Design the piece that holds a drive tray's handle shut until a button is pressed. It rocks on a 2 mm pin, from which x runs right, y rearward and z up from mid-height; the housing leaves 8.6 mm of height there. The shut handle's barb spans x = -0.8 to 0.3, with its holding face, which looks forward, at y = -6.5. The button's stem touches at x = 9.4, y = -5.2, z = -1.85 and moves 2 mm rearward. A return spring, 3.2 mm outside and 2.5 mm inside, stands on a plate at y = 3.1, at x = 9.4, z = -2.55, and pushes forward with at least 2 N. A lamp behind must shine into the button above z = -0.7. People may pull the shut handle with 15 N at the barb. Volume is 300,000 a year, for 500 swaps each, in V-0.

The button moves rearward and the hook must move sideways, so the latch is a bell crank. PA6 V0 slides well on the pin and on the handle's barb. A two-plate mould parts it through the axis of the spring's peg, so no slide is needed.

The hook overlaps the barb by 0.9 mm and stands 0.25 mm ahead of its face. A full press turns the latch about 13° and clears the barb by about 0.6 mm. A ramp on the nose lets the closing handle push the hook aside.

The pull on the barb passes at most 0.6 mm from the pin, so 15 N turns the latch with 9 N·mm at most. The spring holds it with 2 × 9.4 = 19 N·mm. The arm is 1.6 mm thick and 8.3 mm high.

The tail is cut down to z = -0.75 for the lamp's light. A 2.4 mm peg on its rear centres the spring, almost opposite the stem.

The model, in FreeCAD:

```python
"""Latch. A bell crank: the button pushes its tail, and the hook swings off the lever's catch."""

import math

import FreeCAD as App
import Part
from FreeCAD import Vector

HEIGHT = 15.5
MID = HEIGHT / 2
DRAFT, PLAY = 0.5, 0.2
LATCH_PIVOT = (19.9, -3.8)
PIN_D = 2
WAIST_H = 8.3
LATCH_HUB = 2
LATCH_ARM = (0.65, 2.25)
LATCH_NOSE = -8.4
LATCH_HOOK = (-0.6, -6.75)
TAIL_Y, TAIL_END, TAIL_TOP = (-5.2, -3.6), 11.6, 7  # the red lamp shines over the tail into the button
BUTTON_X = 29.3
SPRING_Z = 5.2
SPRING_D = 3.2
SPRING_WIRE = 0.35

ORIGIN, Z = Vector(0, 0, 0), Vector(0, 0, 1)
SLOPE = math.tan(math.radians(DRAFT))


def leave_hub(start, end):
    """Point where the line from start, inside the hub, to end crosses the hub's circle."""
    way = (end - start).normalize()
    along = start.dot(way)
    return start + way * (math.sqrt(along**2 - start.dot(start) + LATCH_HUB**2) - along)


(left, right), (hook_x, hook_y) = LATCH_ARM, LATCH_HOOK
plan = [
    Vector(x, y, 0)
    for x, y in [
        (0, 0), (left, -2.5), (left, hook_y), (hook_x, hook_y), (hook_x, hook_y - 0.3), (left, LATCH_NOSE), (right, LATCH_NOSE), (right, TAIL_Y[0] - 0.8),
        (right + 0.8, TAIL_Y[0]), (TAIL_END, TAIL_Y[0]), (TAIL_END, TAIL_Y[1]), (right + 1.2, TAIL_Y[1]), (right, TAIL_Y[1] + 1.2), (LATCH_HUB - 0.1, 0),
    ]
]
plan[0] = leave_hub(plan[0], plan[1])
plan[-1] = leave_hub(plan[-1], plan[-2])

# unit normals into the material: hub, straight sides, hub
inward = [plan[0] * (-1 / LATCH_HUB)]
inward += [Z.cross(q - p).normalize() for p, q in zip(plan, plan[1:])]
inward += [plan[-1] * (-1 / LATCH_HUB)]


def drafted(height):
    """Side faces and end face that narrow from the parting plane to height, with conical inner corners."""
    inset = abs(height) * SLOPE
    up = Vector(0, 0, height)
    faces, rim, corners = [], [], []
    for corner, a, b in zip(plan, inward, inward[1:]):
        concave = a.cross(b).z < 0
        if concave:
            start = corner + up + a * inset
            end = corner + up + b * inset
        else:
            start = end = corner + up + (a + b) * (inset / (1 + a.dot(b)))

        if corners:
            foot, head = corners[-1]
            faces.append(Part.Face(Part.makePolygon([foot, corner, start, head, foot])))
            rim.append(Part.LineSegment(head, start).toShape())
        if concave:
            middle = corner + up + (a + b).normalize() * inset
            slant = Part.LineSegment(corner, end).toShape()
            faces.append(slant.revolve(corner, Z, math.degrees(a.getAngle(b))))
            rim.append(Part.Arc(start, middle, end).toShape())
        corners.append((corner, end))

    first = plan[0] + up + inward[0] * inset
    last = plan[-1] + up + inward[-1] * inset
    hub_angle = 360 - math.degrees(plan[0].getAngle(plan[-1]))
    faces.append(Part.LineSegment(plan[-1], last).toShape().revolve(ORIGIN, Z, hub_angle))
    rim.append(Part.Arc(last, Vector(0, LATCH_HUB - inset, height), first).toShape())

    faces.append(Part.Face(Part.Wire(rim)))
    return faces


upper = drafted(WAIST_H / 2 + MID - SPRING_Z)
lower = drafted(-(SPRING_Z - MID + WAIST_H / 2))
skin = Part.makeCompound(upper + lower)
skin.sewShape()
body = Part.Solid(skin.Shells[0])
if body.Volume < 0:
    body.reverse()
body.translate(Vector(0, 0, SPRING_Z - MID))

tail_z = TAIL_TOP - MID
above_tail = Part.Face(Part.makePolygon([
    Vector(right + 1.3, LATCH_NOSE, tail_z),
    Vector(TAIL_END + 1, LATCH_NOSE, tail_z),
    Vector(TAIL_END + 1, LATCH_NOSE, tail_z + MID),
    Vector(right + 1.3 - MID * SLOPE, LATCH_NOSE, tail_z + MID),
    Vector(right + 1.3, LATCH_NOSE, tail_z),
])).extrude(Vector(0, -LATCH_NOSE, 0))

# the spring stands snugly on this peg
peg = Part.makeCylinder(
    SPRING_D / 2 - SPRING_WIRE - 0.05,
    2.2,
    Vector(BUTTON_X - LATCH_PIVOT[0], TAIL_Y[1] - 0.5, SPRING_Z - MID),
    Vector(0, 1, 0),
)

pin_hole = Part.makeCylinder((PIN_D + PLAY) / 2, HEIGHT, Vector(0, 0, -MID))

result = body.cut(above_tail).fuse(peg).cut(pin_hole).removeSplitter()
Part.show(result)
```
